One wall of the box under a robot arm, the one where power comes in. Datum: middle of the wall's foot, on top of the floor, x along the wall, y up.

The floor is 2 mm thick and has slots of 12.2 x 1.7 mm centred at x = -44 and 38. The lid, 126 mm square and 1.5 mm thick, has the same slots above them; its underside is at y = 33.5, and the wall runs along its whole edge. The front wall butts against the inner face at x = -63.

Two bought parts fit in it. A supply socket goes at (42, 16): 12 mm threaded neck with two level flats 11 mm apart, 13.8 mm flange, 14 mm nut. A snap-in rocker switch goes at (10, 16): cut-out 19.2 x 13, for panels of 0.8 to 2.5 mm, rim 21 x 15. People push plugs and press the switch all evening. Quantity: one.

The slots ask for 1.5 mm stock, and the switch's snaps accept it, so the wall is laser-cut from 1.5 mm card: 126 x 33.5 mm, with two tabs 12 mm wide at each of its long edges. The lower tabs are 2 mm long and end flush under the floor; the upper ones are 1.5 mm and end flush with the lid.

The socket's hole is 12.2 mm across, with flats 11.2 mm apart. A round hole would let the socket turn when somebody twists the plug or tightens the nut; the flats stop that. The switch's hole is 19.2 x 13 mm as its maker asks.

Between the two holes 16 mm of card remains, so flange and rim don't meet and a plug doesn't press on the rocker. Below the socket's flange there is still 9 mm down to the floor.

The part in CadQuery (millimetres):

```python
"""Box supply side."""

import cadquery as cq

BOARD = 1.5
SHEET = 1
TAB = 12
FLOOR = 2 * SHEET
BOX, BOX_H = 126, 35
WALL_H = BOX_H - BOARD
WALL_TABS = (-44, 38)  # uneven, so that a wall can't go in end for end; the longer tabs go down
SUPPLY_Y, SWITCH_Y, PANEL_UP = 42, 10, 16  # socket and switch in the box's left wall
DC_PANEL_SOCKET_NECK = 12  # major diameter of the neck's thread
DC_PANEL_SOCKET_FLATS = 11  # across the neck's two flats
ROCKER_SWITCH_CUT_L = 19.2  # cut-out length
ROCKER_SWITCH_CUT_W = 13  # cut-out width


def box_wall(length, head):
    """Its tabs go down through both sheets, and up by head into the lid."""
    tabs = (
        cq.Workplane("XY")
        .pushPoints([(x, -FLOOR) for x in WALL_TABS])
        .box(TAB, FLOOR + WALL_H + head, BOARD, centered=(True, False, False))
    )
    return (
        cq.Workplane("XY")
        .box(length, WALL_H, BOARD, centered=(True, False, False))
        .union(tabs)
    )


def make_box_supply_side():
    """The left wall, with the cut-outs for socket and switch."""
    socket = (
        cq.Workplane("XY")
        .center(SUPPLY_Y, PANEL_UP)
        .circle(DC_PANEL_SOCKET_NECK / 2 + 0.1)
        .extrude(BOARD)
        .intersect(
            cq.Workplane("XY")
            .center(SUPPLY_Y, PANEL_UP)
            .rect(2 * DC_PANEL_SOCKET_NECK, DC_PANEL_SOCKET_FLATS + 0.2)
            .extrude(BOARD)
        )
    )
    switch = (
        cq.Workplane("XY")
        .center(SWITCH_Y, PANEL_UP)
        .rect(ROCKER_SWITCH_CUT_L, ROCKER_SWITCH_CUT_W)
        .extrude(BOARD)
    )
    return box_wall(BOX, BOARD).cut(socket).cut(switch)


result = make_box_supply_side()
```
